A robot's scanner looks out of a slot across the nose, 56 high. Its lower surface is this part, which also ties the nose band to a wall behind the slot. Datum: the band's inner nose face and the mid-plane; heights are from the ground.

The band is 1.5 mm steel, 492 wide inside, with inside corner radii of 83.5. Its top edge is at 168, and the surface you design must be level with it. The wall's front face is 147.8 back. It has M4 nuts at a height of 178, 135 and 190 to each side of the middle. A screwdriver reaches them only from the front, through the slot.

The scanner stands 40 back. Its body ends at 164, and its 54 mm round head goes on up through this surface; it is tilted slightly when levelled. The load is light: a hand, or a dropped tool. 300 a year.

The surface follows the inside of the band, so it is a flat sheet with two round corners, 492 wide, with its upper face at 168. DC01, 1.2 thick, is stiff enough here because the band holds it by a weld along the front and both sides. It is laser cut, bent once and powder coated with the band.

The fixing to the wall decides the bend. A flange turned down would hide its screws under the floor. Turned up into the slot, it lies flat on the wall's front, 18 high, and a screwdriver goes straight in from the nose. Its four holes are 5 wide for M4, to take up the scatter of bending and welding. The flange is 410 long with a 2 mm relief at each end; beyond it the flat sheet runs on to the wall.

The scanner's head passes a 58 mm hole, with 2 all round for levelling. There is also a 6 mm hole near the front on the left.

CAD program (CadQuery, mm):

```python
"""Slot floor. The nose points to -x and the left side to -y. The band's inner nose face is at x = -324, the mid-plane at y = 0, and z = 0 is the upper face, 168 above the ground."""

import cadquery as cq

SKIN = 1.5
LINER = 1.2
RELIEF = 2
COARSE_M4 = 5  # clearance hole that takes up the scatter of bent and welded pieces
LENGTH, WIDTH, CORNER = 656, 500, 85
BAND_INSET = 2.5
NOSE_X = -LENGTH / 2 + BAND_INSET
FLOOR_HOLE = (-313, -128)
SMALL_HOLE = 6
WALL_BACK = -175
WALL_FRONT = WALL_BACK - LINER
FLANGE_HALF, FLANGE, FLANGE_HOLE, FLANGE_SCREW_YS = 205, 18, 10, (-190, -135, 135, 190)  # the flanges' screws are driven through the open slot
SCANNER_X = -284
SCANNER_HEAD = 54

# A plate inside a band, below its seen face on z = 0, with a flange that turns into the slot, against the wall.
root = WALL_FRONT - 3 * LINER
front = NOSE_X + SKIN
plate = (
    cq.Workplane("XY", origin=(front, 0, -LINER))
    .box(WALL_FRONT - front, WIDTH - 2 * (BAND_INSET + SKIN), LINER, centered=(False, True, False))
    .edges("|Z and <X")
    .fillet(CORNER - SKIN)
    .cut(
        cq.Workplane("XY", origin=(root, 0, 0))
        .box(10, 2 * (FLANGE_HALF + RELIEF), 10, centered=(False, True, True))
    )
)

flange = (
    cq.Workplane("XZ")
    .moveTo(root, -LINER)
    .lineTo(WALL_FRONT - 2 * LINER, -LINER)
    .tangentArcPoint((WALL_FRONT, LINER), relative=False)
    .lineTo(WALL_FRONT, FLANGE)
    .lineTo(WALL_FRONT - LINER, FLANGE)
    .lineTo(WALL_FRONT - LINER, LINER)
    .tangentArcPoint((WALL_FRONT - 2 * LINER, 0), relative=False)
    .lineTo(root, 0)
    .close()
    .extrude(FLANGE_HALF, both=True)
)
flange_holes = (
    cq.Workplane("YZ", origin=(WALL_FRONT, 0, 0))
    .pushPoints([(y, FLANGE_HOLE) for y in FLANGE_SCREW_YS])
    .circle(COARSE_M4 / 2)
    .extrude(-LINER)
)
plate = plate.union(flange).cut(flange_holes)

floor = (
    plate
    .cut(cq.Workplane("XY").center(*FLOOR_HOLE).circle(SMALL_HOLE / 2).extrude(-LINER))
    # for the scanner's head
    .cut(cq.Workplane("XY").center(SCANNER_X, 0).circle(SCANNER_HEAD / 2 + 2).extrude(-LINER))
)

result = floor
```
